Test sheets on a film coater are gripped along their front edge between two bars. This is the fixed one. The sheet runs from it straight onto a glass plate.

- Datum: front edge of the bed, at its middle; z 0 is the bed's top face. The bed is 330 wide.
- The glass begins at y 29, and its top is at z 10.
- Three M4 screws come up through the bed at x 0 and ±110, y 14, and reach z 8.8.
- Two hand knobs with M5 studs pull the upper bar down at x ±148, y 14. Their ends reach z −2, where the bed has clearance holes. Each pulls with up to 1,000 N.
- Paint, solvent and frequent wiping.
- 200 a year.

The sheet must not step up or down as it leaves the clamp, so the bar is 10 thick, level with the glass. It is 28 deep, which stops 1 mm short of the glass, and runs the bed's full 330.

It is a plain length of 6061 bar, sawn and then drilled and tapped on the mill. Anodising keeps wiped solvent and paint from staining it.

All five holes are threaded right through. The M5 studs therefore grip over the full 10 mm: 1,000 N on roughly 80 mm² of thread is about 13 MPa, which aluminium takes without inserts. The M4 screws stop 1.2 below the top face, so nothing stands up under the sheet.

The part in CadQuery (millimetres):

```python
"""Lower clamp bar. The origin is the middle of its underside, 14 behind the bed's front edge."""

import cadquery as cq

M4 = 4
M5 = 5
BED_W = 330
PAD_T = 2
GLASS_T = 8
BAR_W = 28
LOWER_T = PAD_T + GLASS_T
KNOB_X = 148
BAR_SCREWS = (-110, 0, 110)

result = (
    cq.Workplane("XY")
    .box(BED_W, BAR_W, LOWER_T, centered=(True, True, False))
    .faces(">Z")
    .workplane(origin=(0, 0, LOWER_T))
    .pushPoints([(-KNOB_X, 0), (KNOB_X, 0)])
    .hole(M5)
    .faces(">Z")
    .workplane(origin=(0, 0, LOWER_T))
    .pushPoints([(x, 0) for x in BAR_SCREWS])
    .hole(M4)
)
```
